When an operator leans on the knob that strokes a grinder's table, this part keeps the knob's shaft from sliding into the machine; a gear at the far end stops it the other way. The 11.96 mm shaft passes through a 13 mm hole in an iron plate, whose front face is the datum: the knob's back turns 10 mm in front of it, and the shaft has a flat 8 mm long, centred 4.7 mm out and 5 mm from the axis. That face ends 10.2 mm above the axis and 12.7 mm to one side, the push is taken as 100 N, fingers come close to the turning part, and 300 are made a year.

A plain ring on the shaft is enough. It is 9 mm long, which leaves 0.2 mm to the plate, so that the shaft turns freely, and 0.8 mm to the knob.

The outside is 30 mm. Above the shaft the plate's face ends after 10.2 mm, so only 10.2 - 6.5 = 3.7 mm of it is left there to bear on; below, the ring overlaps the hole's edge by 8.5 mm, less its chamfer.

One M6 set screw holds it on the shaft's flat. A screw 8 mm long ends 13 mm from the axis, 2 mm under the rim, so nothing turns past the fingers that could catch them. If the screw slips, the knob's back meets the ring after 0.8 mm and pushes it against the plate, just before the screw would reach the end of the flat at about 1 mm.

The ring is turned from free-cutting bar, tapped and chrome-plated, as hands touch it. Its edges are chamfered 0.5 mm.

The part in OpenSCAD (millimetres):

```openscad
// Traverse collar. Its end toward the knob is z = 0, and z points to the plate, whose front face is z = 9.2.

$fn = 96;

SADDLE_X = [-167, 135];
PLATE_T = 15;
PLATE_FRONT = SADDLE_X[0] - PLATE_T;
TRAVERSE_D = 12;
COLLAR_D = 30;
COLLAR_X = [-191.2, PLATE_FRONT - 0.2];
CHAMFER = 0.5;
PIN_D = 6;
eps = 0.01;

function length(span) = span[1] - span[0];

module make_ring(bore, outside, thick, c) {
    ri = bore / 2;
    ro = outside / 2;
    rotate_extrude()
        polygon([
            [ri + c, 0], [ro - c, 0],
            [ro, c], [ro, thick - c],
            [ro - c, thick], [ri + c, thick],
            [ri, thick - c], [ri, c]
        ]);
}

difference() {
    make_ring(TRAVERSE_D, COLLAR_D, length(COLLAR_X), CHAMFER);
    translate([0, 0, length(COLLAR_X) / 2])
        rotate([0, 90, 0])
            cylinder(d = PIN_D, h = COLLAR_D / 2 + eps);
}
```
